This top housing of a laboratory spectrophotometer encloses mains parts, is wiped with ethanol and lifts straight off for lamp changes; 1,200 a year. Coordinates in mm run from mid-width, rearward and up from the bench: it rests on brackets at (±258 and ±271, 60 and 404, 188), clears a 502 wide rear panel at (0, 435) reaching 150 high, and lowers over a 39×41 rod insert with its foot at (-154, -10.5, 53). It seats a 144 wide, 3 thick lid over a 125×238 chamber centred at (-154, 132), with hinge blocks at (-200 and -108, 270, 198); a plane rising 15° rearward from (98, 0, 173.5) takes a 192×224×0.3 key film and, under it, a 178×106×1 window, centred 142 and 180 up the slope, above 27 plungers, their 164×91 key board, centred 79.5 up the slope with its upper face 6.7 under the plane, and a screen plate with level seats at (18 and 178, 21.5, 166.4) and (18 and 178, 251, 223).

Mains parts inside call for a flame-retardant grade, so the cover is injection moulded in ABS V0. The mould forms console, lid seat and screw bosses in one piece. Walls are 3 mm, and the sides lean 1° for release.

The lid's seat lies 3.1 mm under the outer skin, so a 3 mm lid continues the surface. The front opening runs out through the rim, which lets the cover lower over the insert. The rear opening's sides lean 3.5°, so the mould's halves can shut against each other there.

On the console, a recess 0.4 mm deep takes the 0.3 mm film and leaves no raised edge to catch a cloth. A step 1 mm deeper takes the window. The film then bonds over the window's rim and closes that joint to ethanol. Holes of 10 mm pass the key plungers.

The screw bosses have level seats and upright 2.8 mm holes, so their cores draw with the mould.

CAD program (build123d, mm):

```python
"""Cover."""

from functools import cache
from math import radians, tan
from build123d import *

WIDTH, DEPTH, WALL, DRAFT = 590, 450, 3, 1
FRONT, BOW = -18, 20
CORNER_R, SHUT_OFF = WALL / 2, 3.5  # inside corners, and the lean where a mould's halves meet
FOOT_H, RIM_Z = 7, 53
ARCH = (FRONT, 180), (230, 222), (DEPTH, 190)
BASE_W = 562
BASE_DRAFT = 2
SIDE_SCREW_Y, SIDE_SCREW_Z = (60, 404), 44  # in the base's sides, under the cover's overhang
BRACKET_Z = 188
BRACKET_SCREWS = [(-21, 0), (-8, 0)]
CELL_X = -154
LID_W = 144
APRON_Z = 125
HINGE_Y = 270
HINGE_X = 46
CHANNEL_Y, CHANNEL_Z = (257, 281), 198
SCOOP, SCOOP_Z = 13, 138
INSERT_W, INSERT_H, INSERT_Y, INSERT_TURN, DOOR_PLAY = 39, 41, -10.5, -4, 0.4
CONSOLE_X, CONSOLE_Z, SLOPE, CONSOLE_L = 98, 173.5, 15, 285
TROUGH_W, TROUGH_L, TROUGH_Z, TROUGH_SLOPE = 228, 298, 169.5, 8.5
FILM_W = 192
FILM_L = 224
FILM_Y = 142
FILM_SINK = 0.4
SCREEN_W, SCREEN_L, SCREEN_Y = 168, 96, 180
PANE_W, PANE_L, PANE_T = SCREEN_W + 10, SCREEN_L + 10, 1
ENTER = (45, 64)
OVAL_KEYS = [(31.5 * i, y) for y in (118, 101) for i in range(-2, 3)]
ROUND_KEYS = [(-62 + 20 * i, 83 - 18 * j) for j in range(3) for i in range(4)]
ARROW_KEYS = [(ENTER[0] + 15.5 * i, ENTER[1] + 15.5 * j) for i, j in ((0, 1), (-1, 0), (1, 0), (0, -1))]
KEYS = OVAL_KEYS + ROUND_KEYS + ARROW_KEYS + [ENTER]
PLATE_Y, PLATE_Z, KEY_BOARD_Z = (28, 246), -14.8, -8.3  # the plungers stand 0.05 under the film
KEY_PADS = [(x, y) for x in (-76, 76) for y in (52, 98)]
SHEET = 1.5
PCB = 1.6
CHASSIS_W = 496
PANEL_Y = 435
PANEL_TOP = 147
CHAMBER_W = 125
CHAMBER_Y = (13, 251)
X, Y, Z = Vector(1, 0, 0), Vector(0, 1, 0), Vector(0, 0, 1)
CUT, KEEP = Mode.SUBTRACT, Mode.INTERSECT
UP, DOWN = (Align.CENTER, Align.CENTER, Align.MIN), (Align.CENTER, Align.CENTER, Align.MAX)
FLIP = Rot(180, 0, 0)


def facing(way, x=0, y=0, z=0):
    """A place whose z points the given level way, and whose y points up."""
    return Plane((x, y, z), Z.cross(way), way).location


def spots(points, z=0, on=(Location(),), flip=False):
    """Places at points, at height z, in each of the frames."""
    return [frame * Pos(*tuple(p)[:2], z) * (FLIP if flip else Pos()) for frame in on for p in points]


def boss(d, z0, z1, points, draft=0.5, mode=Mode.ADD):
    """A drafted round, d across at z0."""
    with Locations(*spots(points, z0, flip=z1 < z0)):
        Cone(d / 2, d / 2 + abs(z1 - z0) * tan(radians(draft)), abs(z1 - z0), align=UP, mode=mode)


def drill(d, depth, *places):
    with Locations(*places):
        Cylinder(d / 2, depth, align=DOWN, mode=CUT)


def drafted(x, y, z0, z1, draft, r=0):
    """A block that has the given sizes at z0, and narrows toward z1."""
    with BuildPart() as part:
        for z, less in ((z0, 0), (z1, abs(z1 - z0) * tan(radians(draft)))):
            with BuildSketch(Plane((sum(x) / 2, sum(y) / 2, z))) as plan:
                Rectangle(x[1] - x[0] - 2 * less, y[1] - y[0] - 2 * less)
                if r:
                    fillet(plan.vertices(), r - less)
        loft(ruled=True)
    return part.part


def corners(solid, outward):
    """(edge, its middle) for each sharp edge of a solid that points outward, or for each that points inward."""
    seen, found = {}, []
    for face in solid.faces():
        for edge in face.edges():
            normal = face.normal_at(edge @ 0.5)
            other = seen.setdefault(edge, normal)
            if normal.get_angle(other) > 30 and (normal.cross(other).dot(edge % 0.5) > 0) == outward:
                found.append((edge, edge @ 0.5))
    return found


def about(middle, width):
    return middle - width / 2, middle + width / 2


CONSOLE = Pos(CONSOLE_X, 0, CONSOLE_Z) * Rot(SLOPE, 0, 0)
INSERT = Pos(CELL_X, INSERT_Y) * Rot(0, 0, INSERT_TURN)
DOOR = Plane(facing(-Y, CELL_X, INSERT_Y, RIM_Z))
SIDE_X = BASE_W / 2 - WALL + (SIDE_SCREW_Z - FOOT_H - WALL) * tan(radians(BASE_DRAFT))
BRACKETS = [Pos(s * SIDE_X, y) * Rot(0, 0, 90 - 90 * s) for s in (-1, 1) for y in SIDE_SCREW_Y]
HINGES = spots([(CELL_X + s * HINGE_X, HINGE_Y) for s in (-1, 1)], CHANNEL_Z)
HINGE_SCREWS = [(-5.5, 0), (5.5, 0)]
TAB_SCREWS = [(CONSOLE * Pos(x, y, PLATE_Z + r)).position + (0, run, -r) for x in (-80, 80) for y, r, run in zip(PLATE_Y, (SHEET, -2 * SHEET), (-9, 9))]


def plan(w):
    """The cover's outline at its rim, w inside the skin."""
    with BuildSketch() as outline:
        radius = (WIDTH ** 2 / 4 + BOW ** 2) / (2 * BOW)
        with Locations((0, DEPTH - w)):
            Rectangle(WIDTH - 2 * w, 2 * DEPTH, align=(Align.CENTER, Align.MAX))
        with Locations((0, FRONT + radius)):
            Circle(radius - w, mode=KEEP)
        fillet(outline.vertices().sort_by(Axis.Y)[:2], 14 - w)
        fillet(outline.vertices().sort_by(Axis.Y)[-2:], 12 - w)
    return outline.sketch


def arch(w):
    """All that lies w or more under the arched top."""
    curve = Edge.make_three_point_arc(*[(0, y, z) for y, z in ARCH])
    return Solid.make_cylinder(curve.radius - w, 2 * WIDTH, Plane(curve.arc_center - X * WIDTH, -Z, X))


@cache
def hull(w, *hollows):
    with BuildPart() as part:
        with BuildSketch(Plane.XY.offset(RIM_Z)):
            add(plan(w))
        extrude(amount=180, taper=DRAFT)
        add(arch(w), mode=KEEP)
        for hollow in hollows:
            add(hollow, mode=CUT)
        fillet([e for f in part.faces() if f.normal_at().Z > 0.9 for e in f.edges()], max(5 - w, 1))
    return part.part


def console(w):
    """The wedge that carries screen and keys."""
    with BuildPart() as part:
        for down in (w, 60):
            front, back, end = 107 - w + down * 0.06, 114 - w + down * 0.06, CONSOLE_L - w + down * 0.3
            with BuildSketch(Plane(CONSOLE).offset(-down)):
                Polygon((-front, -60), (front, -60), (back, end), (-back, end), align=None)
        loft(ruled=True)
        fillet(part.edges() - part.faces().sort_by(Axis.Z)[0].edges(), max(3.5 - w, 2))
    return part.part


def shoulders(w):
    """The hull with a hollow round the console, which flares and runs out toward the rear."""
    floor = Plane(Pos(CONSOLE_X, 0, TROUGH_Z) * Rot(TROUGH_SLOPE, 0, 0))
    with BuildPart() as hollow:
        for up in (-60, 45):
            half = TROUGH_W / 2 + w + up * tan(radians(9))
            with BuildSketch(floor.offset(up)):
                with BuildLine():
                    side = Line((half, -60), (half, 90))
                    flare = JernArc(side @ 1, side % 1, 1000 - half, -25)
                    mirror(about=Plane.YZ)
                    for p in (side @ 0, flare @ 1):
                        Line(p, (-p.X, p.Y))
                make_face()
        loft(ruled=True)
    with BuildPart() as part:
        add(hull(w, hollow.part))
        split(bisect_by=floor.offset(-w))
        add(split(hull(w), floor.offset(-w), Keep.BOTTOM, Mode.PRIVATE))
        if not w:  # the hollow's corners are rounded as far as its walls are high enough
            end = Plane(floor.location * facing(Y, y=TROUGH_L))
            run_out = split(part.part, end, mode=Mode.PRIVATE)
            split(bisect_by=end, keep=Keep.BOTTOM)
            fillet([e for e, _ in corners(part.part, outward=False)], CORNER_R)
            add(run_out)
    return part.part


@cache
def skin(w):
    """The cover as a solid, w inside its outer face."""
    half = LID_W / 2 + 0.6 + w
    with BuildPart() as seat:
        add(drafted(about(CELL_X, 2 * half), (-40, CHANNEL_Y[1] - 1 + w), APRON_Z - 0.5 - w, 240, -0.6, w))
        add(hull(WALL + 0.1 + w) - drafted((-WIDTH, 0), (CHANNEL_Y[0] - w, DEPTH), CHANNEL_Z - w, 240, -1), mode=CUT)
    with BuildPart() as raised:
        add(console(w))
        with BuildSketch(Plane.XY.offset(RIM_Z)):
            add(plan(w))
        extrude(amount=200, taper=DRAFT, mode=KEEP)
    with BuildPart() as part:
        add(shoulders(w))
        add(raised.part)
        add(seat.part, mode=CUT)
        for z, sink in ((RIM_Z + INSERT_H + 2, -3), (SCOOP_Z, SCOOP), (200, SCOOP + 1)):  # finger scoop under the apron, walled off from the chamber
            with BuildSketch(Plane(INSERT * Pos(0, sink + w, z))):
                Rectangle(INSERT_W + 2 * (w + (z - RIM_Z - INSERT_H) * tan(radians(DRAFT))), 30, align=(Align.CENTER, Align.MAX))
        loft(ruled=True, mode=CUT)
    return part.part


def cover_bosses():
    seats = [p.position for p in spots(BRACKET_SCREWS, BRACKET_Z, BRACKETS)]
    with BuildPart() as pads:  # the key board bears on these, which sets the plungers' gap from the key face
        boss(4, 170, 205, [p.position for p in spots(KEY_PADS, KEY_BOARD_Z + PCB, [CONSOLE])])
        split(bisect_by=Plane(CONSOLE).offset(KEY_BOARD_Z + PCB))
    with BuildPart() as part:
        add(pads.part)
        for p in seats + TAB_SCREWS:
            boss(7, p.Z, p.Z + 25, [p])
        add(skin(WALL - 1), mode=KEEP)
        boss(2.8, BRACKET_Z, BRACKET_Z + 10, seats, -0.5, CUT)
        for p in TAB_SCREWS:
            boss(2.8, p.Z, CONSOLE_Z + p.Y * tan(radians(SLOPE)) - WALL - 0.5, [p], -0.5, CUT)
    return part.part


def doorway(play):
    """The outline of the front insert."""
    with BuildSketch() as outline:
        Trapezoid(INSERT_W + 2 * play, INSERT_H + play, 89, align=(Align.CENTER, Align.MIN))
        fillet(outline.vertices().group_by(Axis.Y)[-1], 8 + play)
    return outline.sketch


def doorways():
    """What the cover leaves open for the rear panel and the front insert."""
    with BuildPart() as part:
        add(drafted(about(0, CHASSIS_W - 14), (PANEL_Y, DEPTH + 20), RIM_Z - 1, PANEL_TOP - 5, SHUT_OFF))
        with BuildSketch(DOOR):
            add(doorway(DOOR_PLAY))
        extrude(amount=8, both=True)
    return part.solids()


def by_console(p):
    return abs(p.X - CONSOLE_X) < TROUGH_W / 2 - 1

def by_seat(p):
    return abs(p.X - CELL_X) < LID_W / 2 + 2 * WALL and p.Z > APRON_Z - 2 * WALL and not INSERT_W / 4 < abs(p.X - CELL_X) < INSERT_W

with BuildPart() as room:  # rounded behind the lid's seat and the console's nose
    add(skin(WALL))
    fillet([e for e, p in corners(room.part, outward=True) if p.Z > RIM_Z + WALL and (by_console(p) or by_seat(p))], CORNER_R)
with BuildPart() as cover:
    add(skin(0))
    fillet([e for e, p in corners(cover.part, outward=False) if by_console(p) or abs(p.Z - CHANNEL_Z) < 0.1], CORNER_R)
    add(room.part, mode=CUT)
    add(cover_bosses())
    add(drafted(about(CELL_X, CHAMBER_W + 3), (CHAMBER_Y[0] - 1.5, CHAMBER_Y[1] + 0.75), APRON_Z, 240, -0.6), mode=CUT)
    add(doorways(), mode=CUT)
    with BuildSketch(Plane(CONSOLE * Pos(0, FILM_Y, -FILM_SINK))):
        RectangleRounded(FILM_W + 0.8, FILM_L + 0.8, 2.4)
    with BuildSketch(Plane(CONSOLE * Pos(0, SCREEN_Y, -FILM_SINK - PANE_T))):
        RectangleRounded(PANE_W + 1, PANE_L + 1.4, 2.4)
    extrude(amount=2, dir=Z, mode=CUT)
    with BuildSketch(Plane(CONSOLE).offset(-WALL / 2)):
        with Locations((0, SCREEN_Y)):
            RectangleRounded(SCREEN_W + 2, SCREEN_L + 3, 1)
        with Locations(KEYS):
            Circle(5)
    extrude(amount=3, dir=Z, both=True, mode=CUT)
    drill(3.4, WALL, *spots(HINGE_SCREWS, on=HINGES))

result = cover.part
```
